In a hollow camera-head joint, a ring-shaped motor rotor must be carried on the reducer's input shaft. Datum: the shaft's end face, z away from the reducer.

- Shaft: 32 mm diameter, free for 6.6 mm behind its face; six M3 threads on a 25.5 mm circle; bore 19 mm, to be kept open for cables.
- Rotor: bore 40 mm, outside 49.8 mm, from z −2.5 to 11.5. It runs in a 51 mm stator bore.
- A bearing cup with a 35.02 mm spigot, 4.5 mm long, is pressed in from the far end and seats at z 10.5. With it out, the shaft's screws must be reachable.
- Torque 1.3 N m, speed 1500 rpm.
- Enclosed and dry.
- Needed: 30 a year.

The air gap is only 0.6 mm, so everything hangs on running true. A turned piece can have its pilot, rotor seat and cup bore cut concentric, and 6061-T6 keeps the rotating mass low.

A 32.02 mm pilot, 4.5 mm deep, centres the hub on the shaft. A 4 mm web lies on the shaft's end and takes six M3 screws. The rotor slides over a seat of 39.95 mm against a shoulder of 44 mm, which sets its place along the axis, and is bonded there. At 1.3 N m the bond carries 65 N over some 1,600 mm², next to nothing.

The cup's bore is 35 mm and 6.5 mm deep. The spigot fills 4.5 of that, and the remaining 2 mm hold the low button heads of the screws. Between cup and rotor the wall is still 2.5 mm. The web's bore is 19 mm, the same as the shaft's.

The model, in CadQuery:

```python
"""Small rotor hub. The shaft's end face, the brief's datum, lies at z = 55.5 here; z runs the same way."""

import cadquery as cq

CLEAR = {2.5: 2.9, 3: 3.4, 4: 4.5, 5: 5.5, 6: 6.6}
LEAD_IN = 0.5
FIT = 0.02
BOND = 0.05
SMALL = dict(length=56.5, bore=19, in_d=32, in_pcd=25.5)  # hollow strain wave unit 17
ROTOR_BORE = 40
ROTOR_Z0 = 53
HUB_SHOULDER_D, HUB_PILOT, HUB_WEB = 44, 4.5, 4
CUP_D = 35
MOTOR_CODE_Z = 67


def turned(corners):
    """Revolves corners (diameter, z) about the z axis."""
    return (
        cq.Workplane("XZ")
        .polyline([(d / 2, z) for d, z in corners])
        .close()
        .revolve(360, (0, 0, 0), (0, 1, 0))
    )


unit = SMALL

face = unit["length"] - 1
start, web, end = face - HUB_PILOT, face + HUB_WEB, MOTOR_CODE_Z - 1
pilot, rotor = unit["in_d"] + FIT, ROTOR_BORE - BOND

hub = turned([
    (pilot + 2 * LEAD_IN, start),
    (HUB_SHOULDER_D, start),
    (HUB_SHOULDER_D, ROTOR_Z0),
    (rotor, ROTOR_Z0),
    (rotor, end - LEAD_IN),
    (rotor - 2 * LEAD_IN, end),
    (CUP_D + 2 * LEAD_IN, end),
    (CUP_D, end - LEAD_IN),
    (CUP_D, web),
    (unit["bore"], web),
    (unit["bore"], face),
    (pilot, face),
    (pilot, start + LEAD_IN),
])

rotor_screws = (
    cq.Workplane("XY", origin=(0, 0, web))
    .polarArray(unit["in_pcd"] / 2, 0, 360, 6)
    .circle(CLEAR[3] / 2)
    .extrude(-HUB_WEB)
)

result = hub.cut(rotor_screws)
```
